The data radio's whip aerial needs a stand on a boat's aft deck. The deck is 4 mm aluminium and rises toward the stern at 7.7°; the aerial must stand upright.

On top comes a welded disc, 60 in diameter and 15 thick, into which the aerial's M12 stud screws. The aerial's lead runs down inside the stand and through a grommet in a 20 mm deck hole, whose rim is 24 across. The disc's top should be at least 100 above the deck, clear of ropes and standing water.

The aerial is light, but people will grab the stand: allow 300 N sideways at the disc. Outdoors, painted with the boat, 20 a year.

A tube hides the lead, and its foot can be cut to the deck's slope, so the tilt costs one saw setting and no wedge. I take 40 x 4 mm stock in 6063-T6. The 32 mm bore clears the 24 mm grommet, and the 60 mm disc overhangs by 10 mm all round, which leaves a ledge for the weld.

The top is sawn square and the foot at 7.7°, with 115 mm along the axis. With the disc the aerial's seat is 130 mm above the deck.

A pull of 300 N at that height makes 39 N m. The tube's section modulus is 3,710 mm³, so the stress at the foot is about 11 MPa, low even for metal softened by welding. A thinner wall would carry it too, but 4 mm matches the deck plate, so both edges melt alike under the torch.

The model, in build123d:

```python
"""Whip post."""

from math import atan, cos, sin
from build123d import *

PLATE = 4
DECK_Z = 1360
CREASE_Y = 1750
STERN_X = 650
UNDER = DECK_Z - PLATE
DECK_AFT = Vector(STERN_X, 245, 1560)
LAMP_POST_D = 40
WHIP_POST_H = 115
RAKE = atan((DECK_AFT.Z - UNDER) / (CREASE_Y - DECK_AFT.Y))
d = LAMP_POST_D
wall = PLATE
length = WHIP_POST_H
angle = RAKE

with BuildPart() as part:
    with BuildSketch(Plane.XY.offset(length)):
        Circle(d / 2)
        Circle(d / 2 - wall, mode=Mode.SUBTRACT)
    extrude(amount=-length - d)
    split(bisect_by=Plane((0, 0, 0), z_dir=(0, sin(angle), cos(angle))))

result = part.part
```
